- Holds the window on the sloping steel roof of a sandblast cabinet, and keeps dust in.
- Datum: the window's centre, on the roof's outer face; x runs across the cabinet.
- Roof opening: 556 × 252 mm. The frame must not narrow this view.
- Panes: 5 mm toughened glass under 2 mm acrylic, both 596 × 294 mm.
- Gasket: foam, 5 mm thick, between roof and glass. It seals when squeezed to about 3.4 mm, and then pushes back with about 200 N.
- Edge strip: foam, 3 mm thick, round the panes. It should centre them, and no hard part may touch the glass edge.
- Roof holes: 6 mm, for M4 screws, at x ±82 and ±246 with y ±162, and at x ±315 with y ±97.
- The buyer fits it with a screwdriver and a spanner.
- 3,000 a year, for a dry workshop.

The frame must squeeze the gasket by the right amount even when a buyer overtightens the screws. So its twelve screw bosses reach down to the roof and stop there. The lip over the panes stands at 3.4 + 5 + 2 = 10.4 mm, and this height, not the screws, sets the squeeze, at 32%.

Bosses, lip and the fence round the panes come out of one injection mould, which a folded metal frame could not match. PP carries the gasket easily: its 200 N is only 17 N a screw. An overtightened screw loads it far more. At 1 N·m an M4 screw pulls with about 1,250 N, and the 9 mm boss bears on only 35 mm² round the 6 mm roof hole. That is 35 MPa, about where PP yields. A harder turn can crush a boss, though the fence and the outer wall also stand on the roof and keep the lip at its height. The fitting instructions must tell the buyer to stop once the frame sits on the roof, at about 0.5 N·m, which halves the stress.

The fence measures 600 × 298 mm inside. That leaves 2 mm round the glass, and the 3 mm foam strip is pressed into it. The lip bears on the acrylic in a band about 3 mm wide, just outside the view.

Outside, the frame is 652 × 346 mm and 15 mm high. It is hollow from below with 3 mm walls, since a solid section would sink and warp. M4 screws in 6 mm roof holes take up the scatter of so long a moulding.

CAD program (CadQuery, mm):

```python
"""Window frame."""

import cadquery as cq

CLEAR = {4: 4.5, 5: 6, 6: 7.5}  # clearance holes by screw size; this frame uses only M4
WINDOW_OUT, WINDOW_IN, WINDOW_H, WINDOW_WALL = (652, 346), (556, 252), 15, 3
WINDOW_BOLTS = [(x, y) for x in (-246, -82, 82, 246) for y in (-162, 162)] + [(x, y) for x in (-315, 315) for y in (-97, 97)]
PANE = (596, 294)
GLASS = 5
ACRYLIC = 2
PANE_GAP = 3.4
PANE_ROOM = 2
STACK_H = PANE_GAP + GLASS + ACRYLIC


def turn(profile, places):
    """Revolves (radius, height) points about the z axis of each place."""
    solid = cq.Workplane("XZ").polyline(profile).close().revolve(360, (0, 0, 0), (0, 1, 0)).val()
    return cq.Workplane("XY").pushPoints(places).eachpoint(lambda loc: solid.moved(loc))


def block(size, r, z0, z1, draft=0):
    """A rounded rectangle at z0 that narrows toward z1."""
    section = cq.Sketch().rect(*size).vertices().fillet(r).reset()
    return cq.Workplane("XY", origin=(0, 0, z0)).placeSketch(section).extrude(z1 - z0, taper=draft)


def grown(size, by):
    return size[0] + 2 * by, size[1] + 2 * by


under = WINDOW_H - WINDOW_WALL
frame = block(WINDOW_OUT, 16, 0, WINDOW_H, 4).faces(">Z").edges().fillet(3.5)
frame = frame.cut(block(grown(WINDOW_OUT, -WINDOW_WALL), 16 - WINDOW_WALL, 0, under, 4))
frame = frame.faces("|Z").faces(">Z[-2]").edges().fillet(1)
frame = (
    frame
    .union(block(grown(PANE, PANE_ROOM + 2.2), 4, under, 0, 1))  # the fence round the panes
    .cut(block(grown(PANE, PANE_ROOM), 2, 0, under, 1))
    .union(block(grown(WINDOW_IN, WINDOW_WALL + 0.5), 8, under, STACK_H, 2))  # the lip that presses them
    .cut(block(grown(WINDOW_IN, 0.5), 5, WINDOW_H, STACK_H, 5))
    .union(turn([(0, 0), (4.5, 0), (4.8, under), (0, under)], WINDOW_BOLTS))
    .cut(turn([(0, 0), (2.5, 0), (CLEAR[4] / 2, WINDOW_H), (0, WINDOW_H)], WINDOW_BOLTS))
)

result = frame
```
